- Needed: 100 a year, for the outer side of an exoskeleton's ankle joints.
- The cap keeps trouser legs, fingers and dust away from the end of the pivot. It rides on the ankle bracket, while the pivot under it turns ±10°.
- Datum: the pivot axis, and the bracket's outer face, which is Ø62.
- On that face stands a fixed hub, Ø28 and 4.6 mm high. Beyond it come a Ø22 washer and a screw head that ends 11.2 mm from the face. Nothing may rub on them.
- Three M3 threads, 7 mm deep, lie 25 mm from the axis at 120°.
- It gets knocks from furniture and door frames, but carries no working load.

A cover that takes knocks should be tough and free of sharp edges, so I print it in PA12. It is a solid disc of Ø61, just inside the edge of the bracket's face, with one Ø38 hollow in the middle. The hollow is 12 mm deep, which leaves 0.8 mm over the pivot's screw head. A 1.5 mm roof closes it, for 13.5 mm in all.

The thick rim holds the three screws. Their heads sit 7 mm above the bracket in 6.2 mm counterbores, and so lie 3.5 mm below the surface, where they can't catch cloth. M3 × 12 screws then reach 5 mm into the bracket. About 2.9 mm of nylon is left between counterbore and hollow, and 2.4 mm outside. The outer edge is rounded by 2.5 mm.

The part in FreeCAD (millimetres):

```python
"""Ankle cap."""

from math import cos, radians, sin

import FreeCAD as App
import Part
from FreeCAD import Vector

ANKLE_D = 64
ANKLE_CAP_SCREW_R, ANKLE_CAP_H, ANKLE_CAP_SEAT = 25, 13.5, 7
CLEAR = {3: 3.4, 4: 4.5, 5: 5.5, 6: 6.6, 8: 9}


def polar(r, angle):
    return r * cos(radians(angle)), r * sin(radians(angle))


ANKLE_CAP_SCREWS = [polar(ANKLE_CAP_SCREW_R, 30 + 120 * k) for k in range(3)]


def rod(d, z0, z1, at=(0, 0)):
    return Part.makeCylinder(d / 2, z1 - z0, Vector(at[0], at[1], z0))


def hole(shape, d, z0, z1, at=((0, 0),)):
    for point in at:
        shape = shape.cut(rod(d, z0, z1, point))
    return shape


def make_ankle_cap():
    cap = rod(ANKLE_D - 3, 0, ANKLE_CAP_H)
    top_edges = [e for e in cap.Edges if e.CenterOfMass.z > ANKLE_CAP_H - 0.01]
    cap = cap.makeFillet(2.5, top_edges)
    cap = hole(cap, 38, 0, ANKLE_CAP_H - 1.5)
    cap = hole(cap, CLEAR[3], 0, ANKLE_CAP_H, ANKLE_CAP_SCREWS)
    cap = hole(cap, 6.2, ANKLE_CAP_SEAT, ANKLE_CAP_H, ANKLE_CAP_SCREWS)
    return cap


result = make_ankle_cap()
Part.show(result)
```
